- Anchors two hydraulic cylinders to a forklift's lifting carriage; each cylinder moves one pallet station sideways.
- Datum: x from the vehicle's centre, y toward the forks, z from the floor with the carriage down.
- Carriage bar: front face at y = 475, top at z = 420.
- Cylinder pins: 20 mm, along y, at x = ±165, z = 500. The eyes are centred at y = 502.5; the 50 mm barrels begin at y = 477.5.
- Each pin's flange is kept by an M6 screw 17 mm below its axis, from the front.
- A 44 mm sleeve round each pin sits on the yoke's rear face.
- Two hose clamp pads, 50 × 30 mm, sit on the front at x = ±96, z = 385.
- Each cylinder pushes or pulls with up to 11.1 kN; both can act the same way.
- 12 a year.

Both cylinders pull on one plate, so opposed forces cancel inside it and only the difference reaches the carriage bar. The worst case is both acting the same way: 22 kN, 80 mm above the bar. Across a plate some 375 mm wide and 25 mm thick that is only about 3 MPa.

The sideways offset matters more. The eyes sit 40 mm behind the plate's middle, so each pin also twists it with 11.1 kN × 40 mm = 444 N m. The 25 mm thickness keeps that low, gives each pin a long seat and takes a blind M6 thread 14 mm deep.

The plate is laser cut from S355 and welded to the bar's front face, which it overlaps by 72 mm. That overlap also gives the hose pads their place. About 30 mm remain from each pin's axis to the nearest edge. The pin holes are finished after welding, so distortion can't misalign them.

The model, in build123d:

```python
"""Yoke."""

from build123d import *

SIDES = (-1, 1)
FRONT = (0, -1, 0)
UNDER = (Align.CENTER, Align.CENTER, Align.MAX)
PITCH = {3: 0.5, 4: 0.7, 5: 0.8, 6: 1, 8: 1.25, 10: 1.5, 12: 1.75, 16: 2}
M6_THREAD = 14
SHIFT = 100  # to each side of mid-stroke
SHIFT_CYLINDER = dict(bore=40, rod=25, closed=375, tube=50, pin=20, eye=40, eye_w=25, neck=24, base=18, piston=32, gland=65, port=13.2)
BAR_Y = 475
BAR_Z = 168
BAR_H = 250
BAR_TOP = BAR_Z + BAR_H
STATION_X = 640
STATION_T = 25
SHIFT_Z = 500
YOKE_X = STATION_X - SHIFT_CYLINDER["closed"] - SHIFT
SHIFT_KEEPER_R = 17


def facing(way, *points):
    """Places on a face that looks that way."""
    return [Plane(p, z_dir=way).location for p in points]


def lifted(places, by):
    return [p * Pos(0, 0, by) for p in places]


def bore(places, d, depth):
    with Locations(*places):
        Cylinder(d / 2, depth, align=UNDER, mode=Mode.SUBTRACT)


def blind(places, d, depth, reamed=False):
    """A blind tapped or reamed hole, with the drill's run-on and point under it."""
    core, drilled = (d - 0.2, depth + 0.5) if reamed else (d - PITCH[d], depth + d / 2)
    bore(places, d, depth)
    bore(places, core, drilled)
    with Locations(*lifted(places, -drilled)):
        Cone(0, core / 2, 0.3 * core, align=UNDER, mode=Mode.SUBTRACT)


def outline(*points):
    """A face through corners (u, v), or (u, v, radius) where one is rounded."""
    area = sum(a[0] * b[1] - b[0] * a[1] for a, b in zip(points, points[1:] + points[:1]))
    with BuildSketch() as face:
        Polygon(*(p[:2] for p in points[:: 1 if area > 0 else -1]), align=None)
        for p in points:
            if len(p) == 3:
                fillet(face.vertices().sort_by_distance((*p[:2], 0))[0], p[2])
    return face.sketch


def mirrored(path):
    return [(-p[0], *p[1:]) for p in path[::-1]]


YOKE_KEEPERS = facing(FRONT, *((s * YOKE_X, BAR_Y - STATION_T, SHIFT_Z - SHIFT_KEEPER_R) for s in SIDES))

with BuildPart() as yoke:
    with BuildSketch(Plane.XZ.offset(-BAR_Y)):
        right = [(YOKE_X + 20, BAR_TOP - 70, 8), (YOKE_X + 32, SHIFT_Z + 32, 28)]
        add(outline(*right, *mirrored(right)))
        with Locations(*((s * YOKE_X, SHIFT_Z) for s in SIDES)):
            Circle(SHIFT_CYLINDER["pin"] / 2, mode=Mode.SUBTRACT)
    extrude(amount=STATION_T)
    blind(YOKE_KEEPERS, 6, M6_THREAD)

result = yoke.part
```
